We need the upper of two plates that guide an aircraft's nose strut. x is from the centreline, y aft from the wing's leading edge; the underside lies at z = 246.

- It spans two 4 mm frames, between faces at y = −86 and 50, with slots 20.2 wide at x = ±26. Room across: 190 mm.
- Strut bush: 18 mm across, at (0, 8). Wheel drag pushes it fore and aft with 225 N.
- Upright 6 mm web at x = −19.5, with 20 mm tenons at y = −64 and 28.
- Steering servo from below: case 20 × 40.4 centred on (0, −51.9), ear holes 10 × 49.5, pull up to 132 N.
- Steering lock nut at (28, 8), fitted from above.
- Two power leads rise at (−30, −28).
- On top: regulators 30 × 54 at (64, −48) and (64, 16), radio 30 × 50 at (−64, 18), current sensor 26 × 34 at (−62, −50), receiver 18 × 36 at (−32, 26).

Five a year.

I cut this from 6 mm birch plywood by laser and seal it. Most of its work lies in one plane, and every opening comes from the same cut. The 225 N at the bush bears on 18 × 6 mm, or 2.1 MPa, which plywood takes easily.

The plate is 164 mm wide. Four 20 mm tabs, each 4 mm long, enter the frames and end flush with them. The web's slots are 6.2 × 20.2 mm, so the drag passes into the web and does not bend the frames.

The servo's window is 20.5 × 40.9 mm. Its ears bear on the underside, and four 2.3 mm pilot holes take tapping screws. An 18 × 42 mm window over the steering arm lets the lock nut in, and a 16 × 32 mm one passes the leads. The regulators, radio and sensor stand over windows 10 mm smaller than themselves, which saves mass and leaves a 5 mm border for foam tape.

The model, in build123d:

```python
"""Upper plate. x and y are the aircraft's; the underside is z = 0 here and lies at z = 246 in the aircraft."""

from build123d import *

PLY = 6
FRAME_T = 4
GLUE = 0.15  # bond line
SLOT_PLAY = 0.2
PILOT = 2.3  # for tapping screws of 2.9
SERVO_L = 40.4
SERVO_W = 20
SERVO_END = 10.1
SERVO_PITCH = (49.5, 10)
SERVO_MID = SERVO_END - SERVO_L / 2
SERVO_HOLES = [(SERVO_MID + i * SERVO_PITCH[0] / 2, j * SERVO_PITCH[1] / 2) for i in (-1, 1) for j in (-1, 1)]
STEERING_REACH = 28
ROD_CENTRES = 70
MID_SEAM = 260
FIREWALL_Y, NOSE_FRAME_Y, BAY_FRAME_Y, GEAR_FRAME_Y, AFT_FRAME_Y, TAIL_FRAME_Y = -324, -90, 50, 350, 430, 604  # front faces
SEAM_FRAME_Y = MID_SEAM - PLY / 2
FRAME_THICK = {**dict.fromkeys((NOSE_FRAME_Y, BAY_FRAME_Y, GEAR_FRAME_Y, AFT_FRAME_Y, TAIL_FRAME_Y), FRAME_T), FIREWALL_Y: PLY, SEAM_FRAME_Y: PLY}
TAB_W = 20
UPPER_PLATE = (246, PLY, 82, 26)
LEG_WEB_X, LEG_WEB_TENON = -19.5, 22  # a web between the lower and the upper plate takes the nose wheel's drag; tenons from each end
NOSE_LEG_Y = 8
BUSH_D = 18
ARMING_AT = (-30, -28)
POWER_MODULE = ((26, 34, 14), (-62, -50))
REGULATOR, REGULATORS_AT = (30, 54, 14), [(64, -48), (64, 16)]
RADIO = ((30, 50, 13), (-64, 18))


def inside(ends, by):
    return ends[0] + by, ends[1] - by


def deck(sizes, front, rear, holes=(), windows=(), tabs=(FRAME_T, FRAME_T)):
    """A plate between the frames whose front faces are at front and rear. holes: places, diameter; windows: x, y, width, length, radius."""
    _, thickness, half, pitch = sizes
    front += FRAME_THICK[front]
    with BuildPart() as plate:
        with BuildSketch():
            with Locations((0, front)):
                Rectangle(2 * half, rear - front, align=(Align.CENTER, Align.MIN))
            with Locations((-pitch, front - tabs[0]), (pitch, front - tabs[0])):
                Rectangle(TAB_W, rear - front + sum(tabs), align=(Align.CENTER, Align.MIN))
            for places, d in holes:
                with Locations(*places):
                    Circle(d / 2, mode=Mode.SUBTRACT)
            for x, y, width, length, radius in windows:
                with Locations((x, y)):
                    if radius:
                        RectangleRounded(width, length, radius, mode=Mode.SUBTRACT)
                    else:
                        Rectangle(width, length, mode=Mode.SUBTRACT)
        extrude(amount=thickness)
    return plate.part


STEERING_SERVO_Y = NOSE_LEG_Y - ROD_CENTRES
LEG_BOX_Y = (NOSE_FRAME_Y + FRAME_T, BAY_FRAME_Y)
LEG_WEB_TENONS_Y = inside(LEG_BOX_Y, LEG_WEB_TENON)


def leg_web_slots(sizes):
    return [(LEG_WEB_X, y, max(PLY + SLOT_PLAY, 0.75 * sizes[1]), TAB_W + SLOT_PLAY, 0) for y in LEG_WEB_TENONS_Y]


holes = [([(0, NOSE_LEG_Y)], BUSH_D + 2 * GLUE), ([(y, STEERING_SERVO_Y - x) for x, y in SERVO_HOLES], PILOT)]
windows = [(0, STEERING_SERVO_Y - SERVO_MID, SERVO_W + 0.5, SERVO_L + 0.5, 0), (STEERING_REACH - 2, NOSE_LEG_Y, 18, 42, 6), (*ARMING_AT, 16, 32, 6)]
windows += [(*spot, size[0] - 10, size[1] - 10, 4) for size, spot in (POWER_MODULE, RADIO, *((REGULATOR, spot) for spot in REGULATORS_AT))]

result = deck(UPPER_PLATE, NOSE_FRAME_Y, BAY_FRAME_Y, holes, windows + leg_web_slots(UPPER_PLATE))
```
